- Closes the floor and rear of a power supply's steel case (1 mm walls, 106.5 wide, 245.3 long) and lets in up to 30 l/s at the rear. Datum: left lower front corner; x right, y back, z up.
- The case slides in a bay: nothing may stand out.
- Side walls reach the floor up to y = 70.3. Behind that they end above z = 14.3 in lips set 1.9 mm in, which stop at y = 236.5 and are tapped M3 at y 151, z 9.
- M3 screw seats in the walls, backs 1.9 mm in: y 240.3, z 58 (both sides); y 21.4, z 5.5 (left); y 45, z 5.5 (right).
- Front panels end at y = 1, and at y = 3 right of x = 82.6. An inner wall stands at x = 102.9 to 103.9 up to y = 31.
- Fan: x 2.5 to 82.5, underside z = 2; full width at y 1–13, 37–41 and 65–77.
- A circuit board leaves the rear at z 72.4 to 74.
- Keep out a 12 mm finger.
- 30,000 a year.

The base must lie flush behind the seam and inside the walls in front of it. I stamp it from 1 mm galvanised steel in a progressive die, outside face up so the burr stands inside.

- Behind y = 70.5 the side flanges are flush with the case and 14.3 mm high. Their two screws sit in 0.9 mm dimples, which rest on the lips.
- In front, the flanges step in 1.9 mm to meet the backs of the wall's screw seats. There they would foul the fan by 0.4 mm, so the left one is notched wherever the fan is full width. The right one starts behind the inner wall.
- Four extruded collars give M3 threads 2.1 mm of depth in 1 mm sheet.
- The rear folds up to z = 70, 2.4 mm under the board. Its 150 square holes of 5 mm, with 1.05 mm webs, open 3,750 mm²: 8 m/s at 30 l/s. Returns at its sides take the rear screws.

The part in FreeCAD (millimetres):

```python
"""Base."""

import FreeCAD as App
import Part
from FreeCAD import Vector

W = 106.5
L = 245.3
T, R = 1, 1  # sheet, inside bend radius
BEND = T + R
RELIEF = 1.2
GAP = 0.2
SEAM_Y = 70.5
SEAM_Z = 14.3
LIP_END = 236.5
DIMPLE_D = 6.6
DIMPLE_H = 0.9
COLLAR_H = 1.1
M3_CLEAR = 3.4
LAP = T + DIMPLE_H  # the inner sheet of a lap lies against the backs of the dimples
GRILLE_Z, GRILLE_TOP, GRILLE_COUNT, GRILLE_HOLE, GRILLE_PITCH = 36, 70, (15, 10), 5, 6.05
SEAM_SCREW, REAR_SCREW, FRONT_SCREW = (151, 9), (240.3, 58), (21.4, 5.5)
RIGHT_SCREW = (45, 5.5)
FAN_NOTCHES = [(0, 14.5), (35.5, 42.5), (63.5, SEAM_Y)]  # in the base's flange, where the fan is square
PANEL_Y = 2
STEP_X = 82.6
CHEEK_END = 31

WALLS = [(0, 1), (W, -1)]  # x, direction into the case
SEAM_SPOTS = [(x, *SEAM_SCREW, s) for x, s in WALLS]
WALL_SPOTS = [*[(x, *REAR_SCREW, s) for x, s in WALLS], (0, *FRONT_SCREW, 1), (W, *RIGHT_SCREW, -1)]

X, Y, Z = Vector(1, 0, 0), Vector(0, 1, 0), Vector(0, 0, 1)


def block(x, y, z):
    return Part.makeBox(x[1] - x[0], y[1] - y[0], z[1] - z[0], Vector(x[0], y[0], z[0]))


def rounded(box, along, side, radius):
    """Box with the edges along an axis rounded, those farthest to one side."""
    edges = [e for e in box.Edges if e.tangentAt(e.FirstParameter).cross(along).Length < 1e-6]
    far = max(e.CenterOfMass.dot(side) for e in edges)
    return box.makeFillet(radius, [e for e in edges if far - e.CenterOfMass.dot(side) < 1e-6])


def bent(outside, inside, along, side):
    """Bent sheet between an outside and an inside block, rounded at the bends."""
    return rounded(outside, along, side, BEND).cut(rounded(inside, along, side, R))


def punch(x, y, z, inward, d, depth):
    """A round tool from a place on a side wall into the case."""
    return Part.makeCylinder(d / 2, depth, Vector(x, y, z), Vector(inward, 0, 0))


def dimple(x, y, z, inward, h=DIMPLE_H):
    return Part.makeCone(
        DIMPLE_D / 2 + h, DIMPLE_D / 2, h, Vector(x, y, z), Vector(inward, 0, 0)
    )


m, inner = T / 2, LAP + BEND

# Floor with flush flanges behind the seam and inner flanges before it
base = bent(
    block((0, W), (SEAM_Y, L), (0, SEAM_Z)),
    block((T, W - T), (SEAM_Y, L), (T, SEAM_Z)),
    Y,
    -Z,
).cut(block((0, W), (L - BEND, L), (0, BEND + T)))
front_floor = bent(
    block((LAP, W - LAP), (T + GAP, SEAM_Y - RELIEF), (0, 10)),
    block((LAP + T, W - LAP - T), (T + GAP, SEAM_Y - RELIEF), (T, 10)),
    Y,
    -Z,
)
base = (
    base.fuse(front_floor)
    .fuse(block((inner + 0.6, W - inner - 0.6), (SEAM_Y - RELIEF, SEAM_Y), (0, T)))
    .cut(block((W - inner - 0.6, W), (0, CHEEK_END + T), (0, 10)))
    .cut(block((STEP_X - GAP, W), (0, PANEL_Y + T + GAP), (0, T)))
)
for y0, y1 in FAN_NOTCHES:
    base = base.cut(block((0, inner + 0.6), (y0, y1), (0, 10)))
    base = base.fuse(block((T + GAP, inner + 0.6), (y0 + RELIEF, y1 - RELIEF), (0, T)))

# Rear grille
rear = bent(
    block((inner + 0.6, W - inner - 0.6), (L - BEND - T, L), (0, GRILLE_TOP)),
    block((inner + 0.6, W - inner - 0.6), (L - BEND - T, L - T), (T, GRILLE_TOP)),
    X,
    Y - Z,
)
lips = bent(
    block((LAP, W - LAP), (LIP_END + GAP, L), (2 * BEND + T, GRILLE_TOP)),
    block((LAP + T, W - LAP - T), (LIP_END + GAP, L - T), (2 * BEND + T, GRILLE_TOP)),
    Z,
    Y,
)
base = base.fuse(rear).fuse(lips).removeSplitter()

for x, y, z, s in SEAM_SPOTS:
    base = (
        base.fuse(dimple(x + s * T, y, z, s))
        .cut(dimple(x, y, z, s))
        .cut(punch(x, y, z, s, M3_CLEAR, T + DIMPLE_H))
    )

# Extruded holes, tapped M3
for x, y, z, s in WALL_SPOTS:
    base = base.fuse(punch(x + s * LAP, y, z, s, 3 + T, T + COLLAR_H))
    base = base.cut(punch(x + s * LAP, y, z, s, 3, T + COLLAR_H))

columns, rows = GRILLE_COUNT
x0 = W / 2 - (columns - 1) / 2 * GRILLE_PITCH - GRILLE_HOLE / 2
z0 = GRILLE_Z - (rows - 1) / 2 * GRILLE_PITCH - GRILLE_HOLE / 2
grille = Part.makeCompound(
    [
        Part.makeBox(
            GRILLE_HOLE,
            2 * T,
            GRILLE_HOLE,
            Vector(x0 + i * GRILLE_PITCH, L - m - T, z0 + j * GRILLE_PITCH),
        )
        for i in range(columns)
        for j in range(rows)
    ]
)

result = base.cut(grille).removeSplitter()
Part.show(result)
```
